Each arm of a drone folds sideways at its root and must be locked open for flight, by hand and without tools. Distances run outward along the arm from the hinge pin.

With the arm open, a tongue on the fixed side lies against the arm's fitting from 12.5 to 25 mm. It stands out from a flat end face at 12.5 mm. Tongue and fitting together form part of a 38.2 mm cylinder. The fitting carries a thread M38 x 1.5 from 29 to 59 mm. Between 26 and 29 mm sits a rubber ring of 1.5 mm cord on a 35.75 mm core. Rivet heads at 64.8 mm, 6.7 mm wide, rise to a 19.3 mm radius.

Design the member that holds tongue and fitting together. Lift doesn't pass through it; motor torque, 4.2 N m about the pin, does. It mustn't creep loose by vibration. Gloved hands, rain. 480 a year.

A ring that screws over the tongue holds it from all sides and can't drop off. The torque acts on it about 19 mm from the pin, so it sees 4.2 / 0.019 = 0.22 kN, which is little for a closed ring of 6061.

It is 36 mm long. The first 19 mm are bored plain at 38.4 mm, with 0.1 mm a side over the tongue; a flared mouth helps it on. The last 17 mm carry the thread. Locked, it stops against the end face at 12.5 mm and covers the whole tongue. Backed off by 12.95 mm, its thread, 36.4 mm across the crests, meets the rims of the rivet heads at 61.45 mm. It then starts at 25.45 mm, 0.45 mm clear of the tongue. That takes 8.6 turns; a coarser thread would be quicker but would creep more easily.

The plain bore also squeezes the rubber ring by 12%, which brakes the sleeve. The outside is 42 mm, leaving 1.8 mm of wall, and is wide enough to turn in gloves, but wet gloves would slip on it if it were smooth. The threaded half therefore has a straight knurl of 1 mm pitch, cut 0.4 mm deep; that leaves 1.6 mm over the thread's roots. The crests stay 0.2 mm wide; at 0.5 mm deep they would be sharp and cut the gloves. It is turned from tube, so little metal is bored away. The thread is anodised with the rest, cut 0.02 mm larger to make room for a 10 µm coat, and greased; bare aluminium would gall on the fitting's thread.

The model, in build123d:

```python
"""Lock sleeve. x runs outward along the arm from the sleeve's inner end, which lies 12.5 mm from the hinge pin when locked."""

from build123d import *

LOCK_D = 38
SLEEVE_D = 42
SLEEVE_L = 36
SLEEVE_BORE = 38.4
SLEEVE_PLAIN = 19
KNURLS = 132  # grooves 1 mm apart over the threaded half, for wet gloves
KNURL_DEPTH = 0.4
ALONG_Y = Plane(origin=(0, 0, 0), x_dir=(0, 0, 1), z_dir=(0, 1, 0))  # places are (z, x)


def outline(points, plane=Plane.XY, r=0):
    with BuildSketch(plane) as sketch:
        Polygon(*points, align=None)
        if r:
            fillet(sketch.vertices(), r)
    return sketch.sketch


def spun(profile, axis=Axis.Z, mode=Mode.ADD):
    """Revolves (radius, place along the axis) points."""
    revolve(outline(profile, ALONG_Y if axis == Axis.X else Plane.XZ), axis, mode=mode)


def sleeve_profile():
    out, bore, core = SLEEVE_D / 2, SLEEVE_BORE / 2, LOCK_D / 2
    return [(bore + 0.5, 0), (out - 0.4, 0), (out, 0.4), (out, SLEEVE_L - 1), (out - 1, SLEEVE_L), (core, SLEEVE_L), (core, SLEEVE_PLAIN), (bore, SLEEVE_PLAIN), (bore, 1.5)]


def knurl():
    """The section of the 90 degree grooves, where the thread begins."""
    side = KNURL_DEPTH * 2 ** 0.5
    with BuildSketch(Plane.YZ.offset(SLEEVE_PLAIN)) as grooves:
        with PolarLocations(SLEEVE_D / 2, KNURLS, 180 / KNURLS):
            Rectangle(side, side, rotation=45)
    return grooves.sketch


with BuildPart() as sleeve:
    spun(sleeve_profile(), Axis.X)
    extrude(knurl(), SLEEVE_L - SLEEVE_PLAIN, dir=(1, 0, 0), mode=Mode.SUBTRACT)

result = sleeve.part
```
